- Holds a motor shaft in its lower bearing when the propeller pulls the shaft upward.
- Datum: lower face of the bearing (6204: bore 20 mm, inner ring 28.6 mm outside).
- The shaft ends 0.5 mm above the datum and has an M8 thread in its end. The screw has a 14 mm head, 4.4 mm high, and is tightened to 15 N m.
- Only the inner ring may be touched; the outer ring stands still.
- Room: a 40 mm bore round it, and a fixed wall 11 mm below the datum, which the screw head must clear.
- Load: propeller thrust up to 0.6 kN, besides the screw's own force.
- Turns with the shaft at up to 3,134 rpm. Open to dusty air.
- 160 a year, eight per aircraft.

A thick washer is enough. Its outside is 26 mm: wide enough to bear on the inner ring, and 2.6 mm less than that ring's diameter, so it can't rub on the seal or outer ring. Because the shaft stops 0.5 mm short, the screw clamps the bearing and not the shaft's end.

The screw's force governs: 15 N m / (0.2 x 8 mm) is about 9.4 kN, far above the thrust. It bends the washer between the screw head and the bearing ring, with some 250 MPa on average over a section 5 mm thick. That is above the yield of common aluminium but within that of C45 steel.

With 5 mm of washer and 4.4 mm of head, 1.6 mm stays free to the wall. The bore is 9 mm. It is turned from bar with 0.3 mm edge breaks, and zinc plated against rust.

The model, in FreeCAD:

```python
"""Retainer. Z = 0 is the face under the screw's head; the datum, the bearing's lower face, is at z = 5."""

import FreeCAD as App
import Part
from FreeCAD import Vector

CLEAR = {3: 3.4, 4: 4.5, 5: 5.5, 6: 6.6, 8: 9}
ABUTMENT = 26  # what bears on the inner rings
RETAINER_T = 5  # its screw is tightened to 15 N m


def ring(d, bore, start, end, edge=0.3):
    return ([(d - 2 * edge, start), (d, start + edge), (d, end - edge), (d - 2 * edge, end)],
            [(bore + 2 * edge, start), (bore, start + edge), (bore, end - edge), (bore + 2 * edge, end)])


def half_section(outside, bore):
    points = [Vector(d / 2, 0, z) for d, z in bore + outside[::-1]]
    return Part.Face(Part.makePolygon(points + points[:1]))


outside, bore = ring(ABUTMENT, CLEAR[8], 0, RETAINER_T)

result = half_section(outside, bore).revolve(Vector(0, 0, 0), Vector(0, 0, 1), 360)
Part.show(result)
```
